On a sheet shear's blade beam, a 15 mm front plate hangs 45 mm below a thin-walled box tube welded flat behind it, and the cut pushes the blade's edge, 55 mm below the tube, to the rear with up to 400 N at any point along 2 m. Stiffeners are wanted in the corner between the plate's back and the tube's underside, which is 200 mm deep and 2.5 thick, spaced 245 mm apart between the blade's screws. The tube's own weld runs along that corner; seven go into each machine, so 2,100 a year.

The plate's free lower part would tip back under the thrust, so each stiffener is a rib that props it from the tube. It is cut by laser from 4 mm S235 and needs no other work before welding.

The rib is 40 mm high at the plate and stops 5 mm above the plate's lower edge, which leaves a land for the weld. It tapers to 5 mm at its far end, 190 mm back. That long foot spreads the load over the tube's thin wall instead of denting it near the corner.

The inner corner is sniped by 8 mm to clear the tube's weld, so the rib meets the plate over 32 mm. Even if one rib took the whole thrust, it would see 400 x 55 / (4 x 32² / 6) = 32 N/mm2 there.

The model, in OpenSCAD:

```openscad
// Beam brace. Stands in the corner under the beam tube, the origin, and clears the tube's weld.

$fn = 96;

LAND = 5; // left beside a joint for its fillet weld
BEAM_LOW = 10;
BEAM_TUBE_H = 50;
BEAM_TUBE_Z = 80;
// ribs under the tube hold the blade's seat upright
BRACE_L = 190;
BRACE_T = 4;
BRACE_SNIPE = 8;

low = BEAM_LOW + LAND + BEAM_TUBE_H / 2 - BEAM_TUBE_Z;

module brace() {
    rotate([90, 0, 90])
        linear_extrude(height = BRACE_T, center = true)
            polygon([
                [0, low],
                [BRACE_SNIPE, low],
                [BRACE_L, -LAND],
                [BRACE_L, 0],
                [BRACE_SNIPE, 0],
                [0, -BRACE_SNIPE]
            ]);
}

brace();
```
